We need a former for the 120 V AC coil of a valve solenoid, 100,000 a year. It carries 1,250 turns of 0.28 mm enamelled wire and two plug pins.

Datum: the coil's axis and the front inner wall of the iron yoke's window. The window is 31.1 mm long and 34.6 mm wide. The front wall is 3.5 mm thick, reaches 14.3 mm above the axis and has a 2 mm slit upward from its bore. The former must not turn in the yoke. A 22.2 mm mandrel, later the solenoid tube, passes through.

The pins are 2.5 mm thick, parallel to the axis, 28 mm above it and 3.6 mm to either side. They point forward; their tails end 3 mm behind the datum wall. Both winding leads are sleeved, run up to these tails and are soldered there. The start comes from the bottom layer and must not touch other turns.

A hot thermoset casing is then moulded round everything, so stay below 31 mm above the axis. The coil loses 29 W, often all shift.

PPS-GF40 stands the soldering, the hot casing mould and a coil that stays on all shift. It is injection moulded, with two slides forming the winding room.

The length is 30.9 mm, 0.1 mm short of the window at each end. The 33.8 mm cheeks clear its sides by 0.4 mm. The barrel is 24.1 mm outside, with a wall of only 0.77 to 0.9 mm, because every tenth there costs copper. Wound to 33.1 mm, the room is 27.9 x 4.5 = 126 mm². The wire's 1,250 x 0.062 = 77 mm² fills 61% of it.

The front cheek is 2 mm thick against 1 mm at the rear, as it holds a duct for each lead. The start's duct goes down to the barrel, so that lead crosses no turn. Above the ducts the ear thins to 1 mm, which leaves 1.9 mm of pin tail for wrapping and soldering.

Bosses give each pin 3.5 mm of press fit. A 1.9 mm key in the yoke's 2 mm slit stops rotation. A key just as wide as the slit, or a bore just as wide as the 22.2 mm mandrel, would have no play to slide, so the key has 0.1 mm and the bore, 22.3 mm at its waist, has 0.1 mm too. The bore's play comes off the barrel's wall, 0.05 mm all round, and costs no copper.

CAD program (CadQuery, mm):

```python
"""Bobbin. X runs backward along the coil's axis from the front cheek's face, 0.1 mm behind the yoke's front inner wall; Z is up."""

from math import radians, tan
import cadquery as cq

DRAFT = 0.5
TUBE_D = 22
COIL_BORE = TUBE_D + 0.2
BOBBIN_BORE = COIL_BORE + 0.1  # at its waist; slides on the mandrel, which is as thick as the coil's bore
YOKE_L = 38.1
YOKE_BUILD = 3.5
YOKE_SLIT = 2
YOKE_KEY_W = YOKE_SLIT - 0.1  # slides in the slit
BARREL_D, WINDING_D, CHEEK_D, CHEEK_DRAFT = 24.1, 33.1, 33.8, 1.5
FRONT_CHEEK, REAR_CHEEK, YOKE_KEY_L = 2, 1, 2
BOBBIN_PLAY = 0.1  # at each end of the yoke's window
BOBBIN_L = YOKE_L - 2 * (YOKE_BUILD + BOBBIN_PLAY)
PIN_D = 2.5
PIN_Y, PIN_Z = 3.6, 28
EAR_W, EAR_T, EAR_TOP, PIN_BOSS_D, PIN_BOSS_L = 13, 1, 30.5, 4.6, 2.5
DUCT_W, DUCT_DEPTH, DUCT_TO = 1.2, 0.85, 25  # a duct for each lead runs up the ear, and leaves room to wrap the pin's tail
DUCTS = [(-PIN_Y, BARREL_D / 2), (PIN_Y, WINDING_D / 2 - 1)]  # place, and radius where it begins: the start at the barrel, the finish at the top layer


def turned(*profile):
    """A round piece about X, from its (x, radius) outline."""
    return cq.Workplane("XY").polyline(profile).close().revolve(360, (0, 0, 0), (1, 0, 0))


def rod(d, x0, x1):
    return turned((x0, 0), (x1, 0), (x1, d / 2), (x0, d / 2))


def make_winding(d=WINDING_D):
    flare, end = (d - BARREL_D) / 2 * tan(radians(CHEEK_DRAFT)), BOBBIN_L - REAR_CHEEK
    return turned((FRONT_CHEEK, BARREL_D / 2), (end, BARREL_D / 2), (end + flare, d / 2), (FRONT_CHEEK - flare, d / 2))


waist = BOBBIN_BORE / 2 + BOBBIN_L / 2 * tan(radians(DRAFT))
ear = (
    cq.Workplane("XY")
    .box(EAR_T, EAR_W, EAR_TOP, centered=(False, True, False))
    .edges("|X and >Z")
    .fillet(2.4)
)
bobbin = (
    ear
    .union(rod(CHEEK_D, 0, BOBBIN_L))
    .cut(make_winding(CHEEK_D))
    .union(cq.Workplane("XY").box(EAR_T + DUCT_DEPTH, EAR_W, DUCT_TO, centered=(False, True, False)))
)

duct_foot = DUCT_W - 2 * DUCT_TO * tan(radians(DRAFT))  # a duct is widest at its top
for y, r in DUCTS:  # they keep the start clear of the turns, and both leads out of the casing's flow
    duct = (
        cq.Workplane("YZ", origin=(EAR_T, 0, 0))
        .polyline([
            (y - duct_foot / 2, 0),
            (y + duct_foot / 2, 0),
            (y + DUCT_W / 2, DUCT_TO),
            (y - DUCT_W / 2, DUCT_TO),
        ])
        .close()
        .extrude(FRONT_CHEEK)
        .cut(rod(2 * r, 0, EAR_T + 2 * FRONT_CHEEK))
    )
    bobbin = bobbin.cut(duct)

# key in the yoke's slit
key = (
    cq.Workplane("XY", origin=(-YOKE_KEY_L, 0, BARREL_D / 2))
    .box(YOKE_KEY_L, YOKE_KEY_W, (CHEEK_D - BARREL_D) / 2, centered=(False, True, False))
)
bore = turned((0, 0), (0, waist), (BOBBIN_L / 2, BOBBIN_BORE / 2), (BOBBIN_L, waist), (BOBBIN_L, 0))
bobbin = bobbin.union(key).cut(bore)

for y in (-PIN_Y, PIN_Y):
    bobbin = (
        bobbin
        .union(rod(PIN_BOSS_D, -PIN_BOSS_L, 0).translate((0, y, PIN_Z)))
        .cut(rod(PIN_D - 0.02, -PIN_BOSS_L, EAR_T).translate((0, y, PIN_Z)))
    )

result = bobbin
```
